At 56,000 rpm and up to 120 °C, this rotor pumps gas down past six rows of still blades and two grooved plates in a turbomolecular pump, turning anticlockwise seen from above; 1,000 are needed a year. Measured up from its seat, the floor of a steel cup with a 16 H5 bore 3.5 mm deep, an 8.97 mm shaft passes up through it and an M8 nut with a 15 mm collar clamps it at 24 mm with 7 kN. The plates (54 mm hole, 124 mm wall) fill 6.55 to 12.55 and 15.55 to 21.55 mm; blade rows start at 27.25, 35.06 and 42.87 (62 mm hole, 125 mm wall, 3.3 high) and at 95.68, 104.79 and 113.9 (48 mm hole, 112 mm wall, 3.7 high), with a side inlet from 52.5 to 90.5 and free room up to 150. The plates and still blades come in halves, put in from the sides once the rotor stands in its cup.

Blade tips at 61.5 mm radius run at 361 m/s and pull about 139 MPa at their roots, so the rotor is one forging of 7075-T6 (420 MPa yield when cold, and about 300 after long running at 120 °C, still twice that pull), turned and then milled on five axes.

Three smooth discs, about 2 mm thick and 120 mm across, run 0.45 mm above and 0.55 mm below the plates. Above them stand three blade rows, then four more past the side inlet, all 1 mm clear of the walls. Angles flatten from 42° at the top to 20°, and from 35° to 15° in the lower group, as the gas thickens. Blades are 0.7 mm thick, and the channels between them end in round roots of at least 0.83 mm radius, which a slim cutter can reach.

The nose is 16.025 mm: it goes into the cup tight, and heat tightens it further. A 25 mm well from the top lets the nut reach its seat and saves weight. M3 threads in the top face and round both hubs take balance screws.

The part in CadQuery (millimetres):

```python
"""Rotor."""

from math import atan, cos, pi, radians, sin, tan
import cadquery as cq

EDGE = 0.5
PITCH = {3: 0.5, 4: 0.7, 5: 0.8, 6: 1, 8: 1, 14: 1}
DRILL_POINT = 0.18
STACK_Z = 89
UPPER_SEAT_Z = 77
BEARING_W = 8
MOUNT_T = 3
MOUNT_POCKET_H = 10
SHIM_T = 1.95
UPPER_MOUNT_Z = UPPER_SEAT_Z + MOUNT_T
SHIM_Z = UPPER_MOUNT_Z - MOUNT_POCKET_H
CUP_Z = SHIM_Z + SHIM_T + BEARING_W
ROTOR_BORE = 9
NOSE_D = 16
CUP_FLOOR = 4
NOSE_FIT = 0.025
UNDERCUT_H = 0.2
ROTOR_Z = CUP_Z + CUP_FLOOR
LOWER_TIP_R = 61.5
UPPER_TIP_R = 55
HUB_R, LOWER_HUB_R, LAND = 23, 30, 5  # the lands overlap the stators' inner rims as a labyrinth
DRAG_STAGES = 2
DRAG_PITCH = 9
GAP_UNDER, GAP_OVER = 0.45, 0.55  # with the bearings' rings level; under preload the rotor sinks by half their axial play
DISC_R, DISC_T, DISC_FILLET, DISC_TAPER = 60, 2, 2, 0.2  # the taper under the lowest disc keeps it flat at speed
SHEET = 0.61
STAGES = 3
FOOT_SPACER_H = 4.2
LOWER_SPACER_H = 7.2
UPPER_SPACER_H = 8.5
CAGE_H = 52.2
DRAG_T = DRAG_PITCH - DISC_T - GAP_UNDER - GAP_OVER
LOWER_PITCH, UPPER_PITCH = LOWER_SPACER_H + SHEET, UPPER_SPACER_H + SHEET
DRAG_TOP = STACK_Z + DRAG_STAGES * DRAG_PITCH
LOWER_STATOR_Z = [DRAG_TOP + FOOT_SPACER_H + i * LOWER_PITCH for i in range(STAGES)]
CAGE_Z = LOWER_STATOR_Z[-1] + SHEET
UPPER_STATOR_Z = [CAGE_Z + CAGE_H + i * UPPER_PITCH for i in range(STAGES)]
ROTOR_H, BOSS_R, WELL_R, WELL_CHAMFER, WEB_H = 131, 20.5, 12.5, 1.5, 24
BLADE_T, BLADE_EDGE = 0.7, 0.3
TRIM_R, TRIM_HOLES, SIDE_TRIM_HOLES, TRIM_THREAD, TRIM_DEPTH = 17.5, 12, 6, 6.7, 7.5
SIDE_TRIMS = [(HUB_R, 71), (LOWER_HUB_R, 28)]
LOWER_RISE, UPPER_RISE = 4.1, 4.7  # from a stator's rim to the row above it
ROWS = [  # underside above the pump's foot (the rotor's seat is at ROTOR_Z), height, root, tip, blade angle, blades
    (LOWER_STATOR_Z[0] + LOWER_RISE, 2.8, LOWER_HUB_R + LAND, LOWER_TIP_R, 15, 24),
    (LOWER_STATOR_Z[1] + LOWER_RISE, 2.8, LOWER_HUB_R + LAND, LOWER_TIP_R, 20, 32),
    (LOWER_STATOR_Z[2] + LOWER_RISE, 5.5, LOWER_HUB_R, LOWER_TIP_R, 35, 36),
    (UPPER_STATOR_Z[0] + UPPER_RISE - UPPER_PITCH, 3.5, HUB_R + LAND, UPPER_TIP_R, 20, 26),
    (UPPER_STATOR_Z[0] + UPPER_RISE, 3.5, HUB_R + LAND, UPPER_TIP_R, 20, 26),
    (UPPER_STATOR_Z[1] + UPPER_RISE, 3.5, HUB_R + LAND, UPPER_TIP_R, 28, 36),
    (UPPER_STATOR_Z[2] + UPPER_RISE, 9, HUB_R, UPPER_TIP_R, 42, 36),
]


def turned(profile):
    """The solid that an (r, z) outline sweeps about the z axis."""
    return cq.Workplane("XZ").polyline(profile).close().revolve(360, (0, 0, 0), (0, 1, 0))


def ring(inner, outer, z, height):
    return turned([(inner, z), (outer, z), (outer, z + height), (inner, z + height)])


def tapped(m, depth, drilled):
    """A blind tapped hole below z = 0, with its tap drill's point."""
    core = (m - PITCH[m]) / 2
    return turned([(0, 0), (m / 2, 0), (m / 2, -depth), (core, -depth), (core, -drilled), (0, -drilled - 2 * DRILL_POINT * core)])


DISC_Z = [STACK_Z + (i - 0.5) * DRAG_PITCH + DRAG_T / 2 + GAP_UNDER - ROTOR_Z for i in range(DRAG_STAGES + 1)]
ROW_SPANS = [(z - ROTOR_Z, z + h - ROTOR_Z) for z, h, *_ in ROWS]
NOSE_R = (NOSE_D + NOSE_FIT) / 2
ROTOR_NOSE = [(NOSE_R - UNDERCUT_H, 0), (NOSE_R, EDGE), (NOSE_R, DISC_Z[0]), (HUB_R + DISC_FILLET, DISC_Z[0]), (DISC_R, DISC_Z[0] + DISC_TAPER)]
ROTOR_WELL = [(WELL_R + WELL_CHAMFER, ROTOR_H), (WELL_R, ROTOR_H - WELL_CHAMFER), (WELL_R, WEB_H), (ROTOR_BORE / 2, WEB_H)]
ROTOR_MOUTH = [(ROTOR_BORE / 2 + EDGE, 0), (ROTOR_BORE / 2, EDGE)]


def root_radius(root, angle, count):
    """The round floor that joins the flanks of two neighbouring blades."""
    flare = sin(pi / count) * sin(radians(angle))
    return (root * flare - BLADE_T / 2) / (1 - flare)


def blade_row(height, root, tip, angle, count):
    """A disc slotted into flat blades with fully rounded roots; their upper edges lead."""
    r, flare = root_radius(root, angle, count), sin(pi / count) * sin(radians(angle))
    slope, side, land = atan(tan(radians(angle)) * cos(pi / count)), (1 - flare ** 2) ** 0.5, height / 2 - BLADE_EDGE
    x, y = root + r - r * flare, r * side
    slot = (
        cq.Workplane(cq.Plane((0, 0, 0), (1, 0, 0), (0, cos(slope), sin(slope))))
        .workplane(offset=-tip)
        .moveTo(x, y)
        .threePointArc((root, 0), (x, -y))
        .lineTo(x + tip * side, -y - tip * flare)
        .lineTo(x + tip * side, y + tip * flare)
        .close()
        .extrude(2 * tip)
    )
    channel = cq.Workplane("XY").box(4 * tip, 4 * tip, height + BLADE_EDGE).intersect(slot)
    for way in (1, -1):  # blunts the blades' edges
        mouth = channel.section(way * land).faces().val().moved(cq.Location((BLADE_EDGE, 0, 0)))
        channel = channel.union(cq.Solid.extrudeLinear(mouth, cq.Vector(0, 0, way * 2 * BLADE_EDGE)))
    channels = cq.Workplane("XY").polarArray(0, 0, 360, count).eachpoint(channel.val(), True)
    return ring(BOSS_R, tip, -height / 2, height).cut(channels)


lower_top, top_row, drag_top = ROW_SPANS[STAGES - 1][1], ROW_SPANS[-1][0], DISC_Z[-1] + DISC_T
rotor = turned([
    *ROTOR_MOUTH[::-1], *ROTOR_NOSE, (DISC_R, DISC_Z[0] + DISC_T), (HUB_R, DISC_Z[0] + DISC_T),
    (HUB_R, drag_top), (LOWER_HUB_R, drag_top), (LOWER_HUB_R, lower_top), (HUB_R, lower_top),
    (HUB_R, top_row), (BOSS_R, top_row), (BOSS_R, ROTOR_H), *ROTOR_WELL])
for z in DISC_Z[1:]:
    rotor = rotor.union(ring(BOSS_R, DISC_R, z, DISC_T))
rotor = (
    rotor.edges("%CIRCLE")
    .filter(lambda e: abs(e.radius() - HUB_R) < 0.1 and DISC_Z[0] + 1 < e.Center().z < drag_top - 1)
    .fillet(DISC_FILLET)
)

trim = tapped(3, TRIM_THREAD, TRIM_DEPTH)
rotor = rotor.cut(  # top balancing plane; these also take the puller
    cq.Workplane("XY", origin=(0, 0, ROTOR_H)).polarArray(TRIM_R, 0, 360, TRIM_HOLES).eachpoint(trim.val(), True)
)
for r, z in SIDE_TRIMS:
    side_trim = trim.rotate((0, 0, 0), (0, 1, 0), 90).translate((r, 0, z))
    rotor = rotor.cut(cq.Workplane("XY").polarArray(0, 0, 360, SIDE_TRIM_HOLES).eachpoint(side_trim.val(), True))

for z, height, *blades in ROWS:
    rotor = rotor.union(blade_row(height, *blades).translate((0, 0, z + height / 2 - ROTOR_Z)))

result = rotor
```
